Upper terminal and lid of a vacuum capacitor, carrying 70 A rms. The datum is its seat on the can's roof, which is 1 mm thick with a 63 mm hole and a recess of 69.6 mm for the plate. Below hang a bellows of 48 mm bore, whose end lies 1.5 mm under the datum, and a liner of 45 mm bore that starts at 3.5 mm. Inside the bellows is air, which must flow in and out over a 25 mm stroke; outside it is vacuum. A guide sleeve of 21.95 mm passes through the centre, its flange resting 3 mm above the datum. On the same level sits a drive cap with a 46 mm flange and three M3 screws on a 38 mm circle. On that circle, midway between the screws, the flange has three 3.4 mm holes to let the air through. The customer's flat plate bolts on above with six M4 screws on a 61 mm circle. We make 1,500 a year.

Everything in the drive takes its centre from this plate, so I turn it from one slug of oxygen-free copper, with the bore and all registers in one chucking. Three steps below the seat centre the can (62.95 mm), the bellows (47.9 mm) and the liner (44.9 mm). Each has a 0.5 mm lead-in for assembly.

Above, a ring of 69 mm outside and 53 mm inside stands 12.5 mm high. It takes the mounting threads and leaves a well for the cap's flange. The M4 holes are blind, drilled 9 mm deep and tapped 7 mm, because vacuum lies beneath them. That leaves at least 3.5 mm of copper.

The three M3 holes and three 2.5 mm vents go right through. They are on the 38 mm circle, inside the bellows, so they open only into air.

The part in CadQuery (millimetres):

```python
"""Top plate. Upper terminal. The mounting holes are blind; the cap's screw holes and the vents open into the air inside the bellows."""

import cadquery as cq

EDGE = 0.3  # edge break
BRAZE_GAP = 0.1  # on a diameter
SLIP = 0.05  # play of turned registers
MOUNT_N = 6
MOUNT_M = 4
MOUNT_PITCH = 0.7
RING_D, RING_H = 69, 12.5
RING_BORE, RING_PCD, PLATE_T, MOUNT_TAP, MOUNT_DRILL = 53, 61, 3, 7, 9
BOSS_H, CUFF_H, LEAD_IN = 1.5, 2, 0.5  # seat and registers of the bellows
SEAT_BORE = 63
BELLOWS_BORE = 48
LINER_BORE = 45
LINER_SPIGOT_H = 3
SPIGOT_BORE = 42
VENT_D = 2.5
SLEEVE_D = 22
CAP_PCD = 38
CAP_M = 3

under = BOSS_H + CUFF_H
body = cq.Workplane("XY").circle(RING_D / 2).extrude(RING_H)
for d, h in (SEAT_BORE - SLIP, BOSS_H), (BELLOWS_BORE - BRAZE_GAP, under), (LINER_BORE - BRAZE_GAP, under + LINER_SPIGOT_H):
    register = cq.Workplane("XY").circle(d / 2).extrude(-h).faces("<Z").edges().chamfer(LEAD_IN)
    body = body.union(register)
body = body.cut(cq.Workplane("XY", origin=(0, 0, -under)).circle(SPIGOT_BORE / 2).extrude(-LINER_SPIGOT_H))

# central bore and its edge breaks
body = (
    body.faces(">Z").workplane(origin=(0, 0, RING_H))
    .cboreHole(SLEEVE_D, RING_BORE, RING_H - PLATE_T)
    .faces(">Z").edges().chamfer(EDGE)
)
sleeve_rim = cq.selectors.BoxSelector(
    (-SLEEVE_D / 2 - 1, -SLEEVE_D / 2 - 1, PLATE_T - 0.1),
    (SLEEVE_D / 2 + 1, SLEEVE_D / 2 + 1, PLATE_T + 0.1),
    boundingbox=True,
)
body = body.edges(sleeve_rim).chamfer(EDGE)

# mounting holes, cap screws and vents
body = (
    body.faces(">Z").workplane(origin=(0, 0, RING_H))
    .polarArray(RING_PCD / 2, 0, 360, MOUNT_N)
    .cboreHole(MOUNT_M - MOUNT_PITCH, MOUNT_M, MOUNT_TAP, MOUNT_DRILL)
    .faces(">Z").workplane(origin=(0, 0, RING_H))
    .polarArray(CAP_PCD / 2, 60, 360, 3)
    .hole(CAP_M)
    .faces(">Z").workplane(origin=(0, 0, RING_H))
    .polarArray(CAP_PCD / 2, 0, 360, 3)
    .hole(VENT_D)
)

result = body
```
